We need a lid for the box that holds the servo and a small circuit board on top of a table tennis robot. 6,000 a year, indoor use; the only loads are hands and stray 2.7 g balls.

Datum: the box's rim is z = 0, with x across and y to the rear. The box measures x = -50 to 50 and y = -19 to 25 outside, with 6 mm corner radii. Its walls are 2 mm, so the inner corners have a 4 mm radius. In each corner, at x = ±44.5 and y = 19.5 or -13.5, a seat 4 mm thick lies with its top at z = -10. It has a 3.2 mm hole that a screwdriver reaches from below.

The servo's back stands at z = -0.4. Two cables lie in open-topped notches in the rear wall, and the lid must close these. No screws should show on top.

The servo leaves only 0.4 mm under the rim, so the lid can't have ribs or a skirt in the middle. I make it a flat 2 mm ABS plate with the box's own outline, 100 x 44 mm with 6 mm corners. Its plain underside closes both cable notches. The top edge is rounded by 1.2 mm.

Four bosses, 6.2 mm across at the plate and 10 mm long, reach down to the seats. Each has a 2.4 mm pilot for a 2.9 mm tapping screw, driven from below, so the top stays unbroken. The bosses also locate the lid: in the box's rounded corners they have about 0.2 mm of play, so no separate lip is needed.

Moulding gives plate and bosses in one shot. The bosses and pilots have 0.6 degrees of draft, and the mould parts at the plate's underside.

The part in build123d (millimetres):

```python
"""Pan cap."""

from math import radians, tan
from build123d import *

DRAFT = 0.6  # of moulded walls, bosses and bores
SHELL = 2  # thickness of the lid's plate
PILOT = 2.4
BOSS_D = 6
PAN_W = 100
PAN_FRONT = -19
PAN_REAR = 25
PAN_CORNER_R = 6
CAP_SCREWS = [(x, y) for x in (44.5, -44.5) for y in (PAN_REAR - 5.5, PAN_FRONT + 5.5)]
CAP_BOSS_L = 10
Z = Vector(0, 0, 1)
ON_BASE = Align.CENTER, Align.CENTER, Align.MIN


def facing(point, way, across=None):
    """A place at the point with its z along way."""
    return Plane(Vector(point), x_dir=across, z_dir=way).location


def boss(points, way, d, length, draft=DRAFT, mode=Mode.ADD):
    """Round bosses, d across at the points and narrowing along way."""
    with Locations(*[facing(p, way) for p in points]):
        Cone(d / 2, d / 2 - length * tan(radians(draft)), length, align=ON_BASE, mode=mode)


def cored(points, way, d, depth, draft=DRAFT):
    """Moulded holes, d across at their mouths."""
    boss(points, way, d, depth, draft, Mode.SUBTRACT)


def tub(rows):
    """A solid through rounded rectangles, each row giving z, half width, front, rear and corner radius."""
    with BuildPart() as body:
        for z, half, front, rear, radius in rows:
            with BuildSketch(Plane.XY.offset(z)):
                with Locations((0, (front + rear) / 2)):
                    RectangleRounded(2 * half, rear - front, radius)
        loft(ruled=True)
    return body.part


top = SHELL, PAN_W / 2, PAN_FRONT, PAN_REAR, PAN_CORNER_R
with BuildPart() as cap:
    add(tub([(0, *top[1:]), top]))
    fillet(cap.edges().group_by(Axis.Z)[-1], 1.2)
    boss([(x, y, 0) for x, y in CAP_SCREWS], -Z, BOSS_D + 0.2, CAP_BOSS_L)  # they also locate it in the corners
    cored([(x, y, -CAP_BOSS_L) for x, y in CAP_SCREWS], Z, PILOT, CAP_BOSS_L)

result = cap.part
```
